Between a metal plate and the formed plastic panel in front of it lies a 3.4 mm gap that must be closed to splashes round each opening in the panel, and the panel comes off for repairs. From a point on the panel's upright centre line, 12.5 mm below the middle of its flat, x across and y up, the openings are 46 × 62 mm at (−27, 160), 18 × 84 at (−42, −73), a slot 9 mm wide at x = 72 from y = 52 to 205, and 14 mm holes at (43, 5), (72, −30) and (72, −85); a 5 mm sensor also stands 2.5 mm out of the plate at (33.5, 5). The panel's flat is about 230 × 385 mm and hangs on four screws near its sides, and 100 seals are needed a year.

A formed panel is never quite flat, so the seal has to follow it softly. Closed-cell foam 5 mm thick, squeezed to 3.4 mm, gives by about a third; open cells would soak the splashes through.

Its area must stay small. At an assumed 0.02 N/mm², a full sheet of 230 × 385 mm would push on the panel with about 1.8 kN and bow it between its four screws. A band 5 mm wide round each opening, about 6,300 mm² with the ties between them, pushes with some 125 N.

Loose rings would be slow to place and easy to forget. Ties, also 5 mm wide, join the bands into one piece that is laid down once. The sensor's 6 mm hole runs into the 14 mm opening beside it, and one band goes round both. The foam is adhesive on one side only and sticks to the plate, so the panel lifts off without tearing it. The outline is flat and all of one thickness, so a simple cutting die makes it in one stroke.

The part in CadQuery (millimetres):

```python
"""Panel gasket. Closed-cell foam, stuck to the metal plate only: a narrow band round each window of the panel, with ties between the bands."""

import math
import cadquery as cq

GASKET_T, GASKET_BAND = 5, 5
PUMP_AT = (-27, 160)
HEAD_BOSS = (44, 60)
DOCK_AT = (-42, -73)
DOCK_BOSS = (16, 82)
SYRINGE_AT = (72, 38, 22)
STROKE = (-110, 13)
CRADLE_SCREW_V, CRADLE_BOSS_D = (-30, -85), 12
CLAMP_AT = (43, 5)
PROBE = (5, 12)
PROBE_AT = (CLAMP_AT[0] - 9.5, CLAMP_AT[1])
DRIVE_AT = (80, 32, -30)
CARRIAGE_Z = 117
CARRIAGE_L = 40
TONGUE_T = 6
TONGUE_H = 24
TONGUE_V = DRIVE_AT[1] + CARRIAGE_Z + CARRIAGE_L - TONGUE_H
SLOT_V = (TONGUE_V + STROKE[0] - 3, TONGUE_V + TONGUE_H + STROKE[1] + 3)


def span(size, middle=0):
    return middle - size / 2, middle + size / 2


def oblong(x, y, radius):
    return (
        cq.Workplane("XY")
        .center((x[0] + x[1]) / 2, (y[0] + y[1]) / 2)
        .rect(x[1] - x[0], y[1] - y[0])
        .extrude(GASKET_T)
        .edges("|Z")
        .fillet(radius)
    )


def panel_windows(more=0):
    """The panel's openings, each widened by so much all round."""
    windows = (
        cq.Workplane("XY")
        .pushPoints([CLAMP_AT, *[(SYRINGE_AT[0], v) for v in CRADLE_SCREW_V]])
        .circle(CRADLE_BOSS_D / 2 + 1 + more)
        .extrude(GASKET_T)
    )
    for (wide, long), (x, y) in ((HEAD_BOSS, PUMP_AT), (DOCK_BOSS, DOCK_AT)):
        windows = windows.union(oblong(span(wide + 2 + 2 * more, x), span(long + 2 + 2 * more, y), 5 + more))
    return windows.union(oblong(span(TONGUE_T + 3 + 2 * more, SYRINGE_AT[0]), (SLOT_V[0] - more, SLOT_V[1] + more), 3.2 + more))


track, (upper, lower) = SYRINGE_AT[0], CRADLE_SCREW_V
ties = [(DOCK_AT, (DOCK_AT[0], PUMP_AT[1])), (PUMP_AT, (track, PUMP_AT[1])), ((track, SLOT_V[0] + 8), CLAMP_AT), (CLAMP_AT, (track, upper)), ((track, upper), (track, lower))]

gasket = panel_windows(GASKET_BAND)
for a, b in ties:
    tie = (
        cq.Workplane("XY")
        .center((a[0] + b[0]) / 2, (a[1] + b[1]) / 2)
        .slot2D(math.dist(a, b) + GASKET_BAND, GASKET_BAND, math.degrees(math.atan2(b[1] - a[1], b[0] - a[0])))
        .extrude(GASKET_T)
    )
    gasket = gasket.union(tie)

probe = cq.Workplane("XY").center(*PROBE_AT)
gasket = (
    gasket
    .union(probe.circle((PROBE[0] + 1 + 2 * GASKET_BAND) / 2).extrude(GASKET_T))
    .cut(probe.circle((PROBE[0] + 1) / 2).extrude(GASKET_T))
    .cut(panel_windows())
)

result = gasket
```
